Two glass-filled PBT half-shells of an 18 mm wide fuse holder must be joined for good at four points, which takes 1,200,000 fasteners a year. Measured from the floor of the front counterbore, the hole is 2.1 mm in diameter for 1.6 mm, then 2.4 mm narrowing to 2.1 mm at the rear counterbore's floor, 14.4 mm away; both counterbores are 4.2 mm in diameter and 1.8 mm deep, and nothing may stand out of them, because identical holders touch both flanks. A 50 N sideways knock on the opened handle levers the shells apart and loads the worst joint with about 50 × 75/21 × 66.5/46.8 × 0.6 = 150 N (lever in the mouth, height of rim over joint, share of the nearer joint), in box air from −25 to 60 °C.

The joint is never reopened and both ends can be reached, so a rivet does it without a thread that could work loose. It is cold headed from soft C10C steel, which suits over a million a year and lets the tail roll without cracking; nickel plating keeps rust off.

The 2 mm shank passes the 2.1 mm hole. The head, 3.7 mm across and 1 mm high, lies 0.8 mm below the flank. A solid tail would have to be upset, swelling in the hole and pressing on the plastic. A 1.3 mm bore leaves a 0.35 mm wall that rolls outward instead, and it ends 1 mm inside the grip, so the rest of the shank stays solid.

The rolled rim is 3.3 mm across and 0.4 mm thick, with 0.45 mm around it in the counterbore. At 150 N the hollow section carries 150/1.8 = 83 MPa, and the plastic under the rim 150/5 = 30 MPa.

The model, in OpenSCAD:

```openscad
// Rivet. Semi-tubular, its tail rolled over on the back shell.

$fn = 96;

half_width = 9;
counterbore_depth = 1.8;
rivet_d = 2;
rivet_bore = 1.3;
roll_d = 3.3;
roll_t = 0.4;
rivet_grip = 2 * (half_width - counterbore_depth);
rivet_head = [[rivet_d / 2, 0], [1.85, 0], [1.85, 0.7, 0.4], [0.8, 1, 2], [0, 1]];

arc_steps = 16;

function xy(c) = [c[0], c[1]];
function unit(v) = v / norm(v);

// Arc of radius r in the outer corner p between a and b, counterclockwise.
function rounded(a, p, b, r) =
    let (
        u = unit(a - p),
        v = unit(b - p),
        half = acos(u * v) / 2,
        centre = p + unit(u + v) * r / sin(half),
        from = p + u * r / tan(half) - centre,
        start = atan2(from[1], from[0]),
        turn = 180 - 2 * half
    )
    [for (i = [0:arc_steps])
        let (angle = start + turn * i / arc_steps)
        centre + r * [cos(angle), sin(angle)]];

// A face through corners [x, y] or [x, y, radius].
module outline(corners) {
    n = len(corners);
    polygon([
        for (i = [0:n - 1])
            let (c = corners[i])
            each len(c) == 3
                ? rounded(xy(corners[(i + n - 1) % n]), xy(c), xy(corners[(i + 1) % n]), c[2])
                : [c]
    ]);
}

module rivet() {
    rotate_extrude()
        outline(concat(rivet_head, [
            [0, 1 - rivet_grip],
            [rivet_bore / 2, 1 - rivet_grip],
            [rivet_bore / 2, -rivet_grip - roll_t],
            [roll_d / 2, -rivet_grip - roll_t],
            [roll_d / 2, -rivet_grip],
            [rivet_d / 2, -rivet_grip]
        ]));
}

rivet();
```
